Datum: x from the centreline, y rearward from the tray's front face, z up from its underside; mm.
- Holds two fans in a plug-in tray and stops air from running back round them
- Fans: 40 square, 48 g each, bore 38, M3 holes on a 32 square; centres x ±26, z 21; front faces at y 50.5; air blows forward through this part
- Chassis: walls' inside faces x ±49.5, floor top z 1
- M2.5 screws come through the walls at y 44.2, z 11 and 31, and through the floor at x ±26, y 44.2
- A cover ends at y 40, its top at z 41.4; the bay's roof is at z 41.65
- Fans run continuously at about 18,500 rpm
- 20,000 a year, indoor use

The part is a bulkhead across the tray, folded from 1 mm galvanised steel in a progressive die. Its ends fold forward as flanges for the wall screws, and two feet take the floor screws, so the bulkhead is held on three sides.

Full 38 mm circles would reach z 40 and cut into the top bend. Each opening is therefore 38 wide and 32 high with its corners cut at 45°. That leaves about 93% of the bore free and 2 mm of metal beside each fan screw hole.

The feet are 22 mm wide, to fit between the lower fan holes, which are 32 apart. Beside them a skirt runs down to 0.2 mm above the floor, and two lips at the top run forward to the cover, level with it. Together they close most of the way back round the fans.

The screw threads are drawn and tapped in the sheet. The top edge has a 9 mm gap in the middle.

CAD program (FreeCAD, mm):

```python
"""Fan bracket."""

import math
import FreeCAD as App
import Part
from FreeCAD import Vector

WIDTH = 101
HEIGHT = 41.4
T, BEND_R, TIGHT_R = 1, 1, 0.8  # sheet and inside radius; tight where a hole lies close
INNER = WIDTH / 2 - T  # inside face of a wall
FIT = 0.15  # play a side between pieces that nest
NEST = INNER - FIT  # outside face of a flange that is screwed to a wall
RELIEF, SEAM, CORNER_R = 1, 0.2, 0.8
FLANGE_END = 4  # from a screw's centre to the edge of its flange
M3_CLEAR = 3.2
FLUSH_D = 2.5
COLLAR_D, COLLAR_H = FLUSH_D + T, 0.9  # their collars, drawn and tapped in the die
COVER_END = 40
FAN = 40
FAN_HOLES = 32
FAN_BORE = 38
FAN_X, FAN_Y, FAN_Z = 26, 50.5, T + FAN / 2
LIP_END, LIP_GAP, GAP_FLOOR, OPENING_H, HORN_L = 46.3, 9, 34.5, 32, 5
FOOT_W = 22  # feet under the air openings
SIDE_LOW, SIDE_HIGH, SIDE_SCREWS = 3.5, 39, (11, 31)  # side flanges
BRACKET_SCREW_Y = COVER_END + SEAM + FLANGE_END
SIDES = (-1, 1)


def folded(*corners, r=BEND_R, t=T):
    """Section of a sheet with its outside along a line through these corners, with square bends; r is the inside radius."""
    ways = [(b - a).normalize() for a, b in zip(corners, corners[1:])]
    bends = list(zip(corners[1:], ways, ways[1:]))
    setback = r + t

    def face_line(first, last, radius):
        edges = []
        for corner, before, after in bends:
            centre = corner + (after - before) * setback
            start, end = centre - after * radius, centre + before * radius
            middle = centre + (before - after) * (radius / math.sqrt(2))
            edges += [Part.makeLine(first, start), Part.Arc(start, middle, end).toShape()]
            first = end
        return edges + [Part.makeLine(first, last)]

    inner_first = corners[0] + ways[1] * t
    inner_last = corners[-1] - ways[-2] * t
    edges = face_line(corners[0], corners[-1], r + t)  # outside
    edges.append(Part.makeLine(corners[-1], inner_last))
    edges += reversed(face_line(inner_first, inner_last, r))  # inside
    edges.append(Part.makeLine(inner_first, corners[0]))
    return Part.Face(Part.Wire(edges))


def fillet_along_y(solid, radius):
    """Rounds the edges that run from front to back."""
    edges = [e for e in solid.Edges if abs(e.Vertexes[0].Y - e.Vertexes[-1].Y) > 1e-6]
    return solid.makeFillet(radius, edges)


def tapped_collars(part, points, way):
    """Draws collars for the flush screws at these points."""
    collars = [Part.makeCylinder(COLLAR_D / 2, COLLAR_H, p, way) for p in points]
    holes = [Part.makeCylinder(FLUSH_D / 2, 2 * T, p - way * T, way) for p in points]
    return part.fuse(collars).cut(holes)


def side_flanges(y, front):
    """A wall across the tray at depth y, with both ends folded forward."""
    corners = [(NEST, front), (NEST, y), (-NEST, y), (-NEST, front)]
    section = folded(*[Vector(cx, cy, SIDE_LOW) for cx, cy in corners])
    return section.extrude(Vector(0, 0, SIDE_HIGH - SIDE_LOW))


def air_opening(x, depth):
    w, h = FAN_BORE / 2, OPENING_H / 2
    reach = FAN_BORE / math.sqrt(2)  # corner of the square that stands on its tip
    corners = [
        (w, reach - w), (reach - h, h), (h - reach, h), (-w, reach - w),
        (-w, w - reach), (h - reach, -h), (reach - h, -h), (w, w - reach),
    ]
    points = [Vector(x + cx, FAN_Y, FAN_Z + cz) for cx, cz in corners]
    outline = Part.makePolygon(points + points[:1])
    return fillet_along_y(Part.Face(outline).extrude(Vector(0, -depth, 0)), 2)


front = COVER_END + SEAM
pieces = []

# horns beside the lips
for x in (-NEST, NEST - T):
    pieces.append(Part.makeBox(T, HORN_L, HEIGHT - SIDE_HIGH, Vector(x, front, SIDE_HIGH)))

# lips, flush with the cover
lips = folded(
    Vector(-LIP_END, FAN_Y, SIDE_HIGH),
    Vector(-LIP_END, FAN_Y, HEIGHT),
    Vector(-LIP_END, front, HEIGHT),
    r=TIGHT_R,
)
pieces.append(lips.extrude(Vector(2 * LIP_END, 0, 0)))

# skirt under the lower screws
skirt = Part.makeBox(2 * LIP_END, T, SIDE_LOW - T - SEAM, Vector(-LIP_END, FAN_Y - T, T + SEAM))
relief_w = FOOT_W + 2 * RELIEF
reliefs = [
    Part.makeBox(relief_w, T, 2 * SIDE_LOW, Vector(s * FAN_X - relief_w / 2, FAN_Y - T, -SIDE_LOW))
    for s in SIDES
]
pieces.append(skirt.cut(reliefs))

# feet, screwed to the floor
for s in SIDES:
    x = s * FAN_X - FOOT_W / 2
    foot = folded(Vector(x, front, T), Vector(x, FAN_Y, T), Vector(x, FAN_Y, SIDE_LOW))
    pieces.append(foot.extrude(Vector(FOOT_W, 0, 0)))

bracket = side_flanges(FAN_Y, front).multiFuse(pieces)

for s in SIDES:
    bracket = bracket.cut(air_opening(s * FAN_X, FAN_Y - front))
gap = Part.makeBox(LIP_GAP, FAN_Y - front, HEIGHT + T - GAP_FLOOR, Vector(-LIP_GAP / 2, front, GAP_FLOOR))
bracket = bracket.cut(fillet_along_y(gap, 0.5)).removeSplitter()

# free corners of the blank
corner_edges = [
    e for e in bracket.Edges
    if abs(e.CenterOfMass.y - front) < 1e-5 and math.isclose(e.Length, T, rel_tol=1e-6)
]
bracket = bracket.makeFillet(CORNER_R, corner_edges)

holes = [
    Part.makeCylinder(
        M3_CLEAR / 2, T,
        Vector(s * FAN_X + i * FAN_HOLES / 2, FAN_Y, FAN_Z + j * FAN_HOLES / 2),
        Vector(0, -1, 0),
    )
    for s in SIDES for i in SIDES for j in SIDES
]
bracket = bracket.cut(holes)

for s in SIDES:
    points = [Vector(s * (NEST - T), BRACKET_SCREW_Y, z) for z in SIDE_SCREWS]
    bracket = tapped_collars(bracket, points, Vector(-s, 0, 0))
points = [Vector(s * FAN_X, BRACKET_SCREW_Y, 2 * T) for s in SIDES]
bracket = tapped_collars(bracket, points, Vector(0, 0, 1))

result = bracket.removeSplitter()
Part.show(result)
```
